Between a robot's elbow motor and the reducer below it, this piece holds the motor true and keeps the reducer's grease away from the screws. Measured from the arm frame's seat face, an 84 mm bore surrounds the seat, a 44 mm bore leads 6 mm down to the reducer, sixteen M3 cap heads (5.5 mm across, 3 mm high) stand evenly on a 54 mm circle, and four M4 threads lie on a 75 mm circle, each midway between two heads and, seen from above, 22.5° anticlockwise from the middle of a motor side. The motor is 60 mm square, with its face 8 mm above the seat, a 50 mm pilot 3 mm long and four M4 screws on a 70 mm circle; its 14 mm shaft runs down through the bore, the peak reaction is 0.9 N m, and 600 pieces are needed a year.

Reducer and motor must share one axis, so the spigot and the motor's pilot are turned in one chucking from 6061-T6 bar. The disc is 83.98 mm across, which leaves 0.02 mm of play in the frame, and 8 mm thick to set the motor's height.

Sixteen pockets, 6.5 mm wide and 3.4 mm deep, clear the screw heads below and leave 1.3 mm under the pilot's floor. A neck reaches 5.5 mm into the 44 mm bore and carries an O-ring groove that squeezes a 1.5 mm cord to 1.2 mm. Its 37 mm bore clears the motor's shaft. A recess at the mouth of the pilot takes a second O-ring against the motor.

The M4 holes at 22.5° put their 7 mm heads 1.1 mm outside the square motor, so the whole motor unit can be screwed down or lifted out from above.

The model, in FreeCAD:

```python
"""Elbow adapter. Its neck seals in the frame's bore, so that the grease reaches none of the screws."""

import math
import FreeCAD as App
import Part
from FreeCAD import Vector

CLEAR = {3: 3.4, 4: 4.5, 8: 9}
LEAD_IN = 0.5
CORD_GAP = 1.2
CORD_GROOVE_W = 2
WAVE_17 = dict(od=80, pilot=60, length=32.5, ring=19, outer_pcd=74, inner_pcd=54, cam=41.5, seals=(46, 65), tapped=False)
WAVE_INNER_N = 16
WAVE_SETBACK = 14
FRAME_60 = dict(side=60, pilot=50, pilot_h=3, pcd=70, flange=6, shaft=14, reach=30, holes=(45, 135, 225, 315), cap=24)
ELBOW_WAVE_Z = 200
ELBOW_BORE = 44
ADAPTER_D, ADAPTER_PCD, ADAPTER_Z, HEAD_ROOM_D, HEAD_ROOM_H = 84, 75, 206, 6.5, 3.4
NECK_H, NECK_BORE, NECK_GROOVE_Z = 5.5, 37, -4  # the adapter's neck
ELBOW_MOTOR_Z = ELBOW_WAVE_Z + WAVE_SETBACK


def polar(radius, angle, centre=(0, 0)):
    return centre[0] + radius * math.cos(math.radians(angle)), centre[1] + radius * math.sin(math.radians(angle))


def bolt_circle(pcd, count, start=0.0, centre=(0, 0)):
    return [polar(pcd / 2, start + 360 * k / count, centre) for k in range(count)]


ADAPTER_SCREWS = bolt_circle(ADAPTER_PCD, 4, 22.5)


def inner_bolts(wave):
    return bolt_circle(wave["inner_pcd"], WAVE_INNER_N, 11.25)


def motor_bolts(frame, centre=(0, 0)):
    return [polar(frame["pcd"] / 2, a, centre) for a in frame["holes"]]


def half_section(points):
    """The section of a turned piece, from (radius, z) corners."""
    corners = [Vector(r, 0, z) for r, z in points]
    return Part.Face(Part.makePolygon(corners + corners[:1]))


def ring_section(bore, outside, z0, z1, edge=0.0):
    a, b = bore / 2, outside / 2
    if not edge:
        return [(a, z0), (b, z0), (b, z1), (a, z1)]
    return [(a + edge, z0), (b - edge, z0), (b, z0 + edge), (b, z1 - edge), (b - edge, z1), (a + edge, z1), (a, z1 - edge), (a, z0 + edge)]


def cord_groove(radius, bore, z):
    """The corners of an O-ring's groove in a spigot that enters this bore, from z upward."""
    return [(radius, z), (bore / 2 - CORD_GAP, z), (bore / 2 - CORD_GAP, z + CORD_GROOVE_W), (radius, z + CORD_GROOVE_W)]


def motor_seat(z, way):
    """The corners of the mouth of a 60 mm motor's seat, with the recess for its O-ring, from the face at z inward."""
    r, floor = FRAME_60["pilot"] / 2, z + way * CORD_GAP
    return [(r + CORD_GROOVE_W, z), (r + CORD_GROOVE_W, floor), (r + 0.3, floor), (r, floor + way * 0.3)]


def holes(points, radius, depth):
    """Cylinders from the flange's underside upward."""
    return [Part.makeCylinder(radius, depth, Vector(x, y, 0)) for x, y in points]


ADAPTER_H = ELBOW_MOTOR_Z - ADAPTER_Z
NECK_R, PILOT_FLOOR = ELBOW_BORE / 2 - 0.06, ADAPTER_H - FRAME_60["pilot_h"] - 0.3
ADAPTER_NECK = [(NECK_R - LEAD_IN, -NECK_H), (NECK_R, LEAD_IN - NECK_H), *cord_groove(NECK_R, ELBOW_BORE, NECK_GROOVE_Z), (NECK_R, 0)]
ADAPTER_OUTSIDE = ring_section(0, ADAPTER_D - 0.02, 0, ADAPTER_H, LEAD_IN)[1:5]
ADAPTER_INSIDE = motor_seat(ADAPTER_H, -1) + [(FRAME_60["pilot"] / 2, PILOT_FLOOR), (NECK_BORE / 2, PILOT_FLOOR), (NECK_BORE / 2, -NECK_H)]

adapter = half_section(ADAPTER_NECK + ADAPTER_OUTSIDE + ADAPTER_INSIDE).revolve(Vector(0, 0, 0), Vector(0, 0, 1), 360)
adapter = adapter.cut(
    holes(inner_bolts(WAVE_17), HEAD_ROOM_D / 2, HEAD_ROOM_H)
    + holes(ADAPTER_SCREWS, CLEAR[4] / 2, ADAPTER_H)
    + holes(motor_bolts(FRAME_60), 2, ADAPTER_H)
)

result = adapter
Part.show(result)
```
